Close the sloping top of a tapered box arm, whose side plates stand 248 mm apart. Measured from the elbow axis, the opening begins at a cross wall at 135 mm and ends at the root flange at 743 mm; the top edge rises by 230 mm over 743. Power and encoder cables for the elbow motor, 12.5 and 7 mm thick, leave through M20 × 1.5 glands, and a conduit with an M32 × 1.5 fitting carries four more lines over the motor. The motor's plugs reach 138 mm back from the axis. Where the lines come out, about 250 mm from the axis, the box is some 200 mm deep and bends under 3.6 kN m. Sixty arms are built a year.

With the load hanging from the arm's end, this plate is in tension, so the holes must not weaken it much. I lay all three across one zone: the conduit in the middle, 260 mm from the elbow axis, and a gland 60 mm to each side at 250 mm. That leaves nearly 100 mm between plugs and glands for the cables to bend.

In 6 mm S235 the net section there is (248 − 32 − 40) × 6 = 1,056 mm². 3.6 kN m over 200 mm is 18 kN, which gives 17 MPa.

The blank is a laser-cut rectangle, 635 × 248 mm; the length is the opening measured along the slope. Threads are cut in a jig before welding. Six millimetres holds four turns of the 1.5 mm pitch, enough for fittings that carry only cables and a hose.

CAD program (CadQuery, mm):

```python
"""Arm roof, drawn flat: x runs up the slope from the end at the cross wall, 135 mm from the elbow axis; z = 0 is the underside."""

import math
import cadquery as cq

UPPER_REACH = 1060  # slew axis to elbow axis
COLUMN_SIDE = 400
STRIP_T = 15
BLOCK_H = 55
CARRIAGE_T = 25
BLOCK_SEAT = 1
RAIL_X = -COLUMN_SIDE / 2 - STRIP_T
CARRIAGE_X = RAIL_X - BLOCK_H + BLOCK_SEAT  # its back
ROOT_T = 23
ARM_L = UPPER_REACH + CARRIAGE_X - CARRIAGE_T - ROOT_T
ARM_W, ARM_T, ARM_ROOT_H, ARM_TIP_H = 260, 6, 365, 135  # width and wall
ARM_INSIDE = ARM_W - 2 * ARM_T
ARM_SLOPE = math.atan2(ARM_ROOT_H - ARM_TIP_H, ARM_L)
TIP_L = 135
ROOF_FITTING_X, ROOF_GLAND_X, ROOF_GLAND_Y = 260, 250, 60
ELBOW_CONDUIT_THREAD = 32

ROOF_L = (ARM_L - TIP_L - ARM_T * math.sin(ARM_SLOPE)) / math.cos(ARM_SLOPE)
ROOF_FITTING_AT = ((ROOF_FITTING_X - TIP_L) / math.cos(ARM_SLOPE), 0)
ROOF_GLAND_AT = [((ROOF_GLAND_X - TIP_L) / math.cos(ARM_SLOPE), side * ROOF_GLAND_Y) for side in (-1, 1)]

roof = (
    cq.Workplane("XY")
    .box(ROOF_L, ARM_INSIDE, ARM_T, centered=(False, True, False))
    .faces(">Z")
    .workplane(origin=(0, 0, ARM_T))
    .pushPoints([ROOF_FITTING_AT])
    .hole(ELBOW_CONDUIT_THREAD)
    .faces(">Z")
    .workplane(origin=(0, 0, ARM_T))
    .pushPoints(ROOF_GLAND_AT)
    .hole(20)
)

result = roof
```
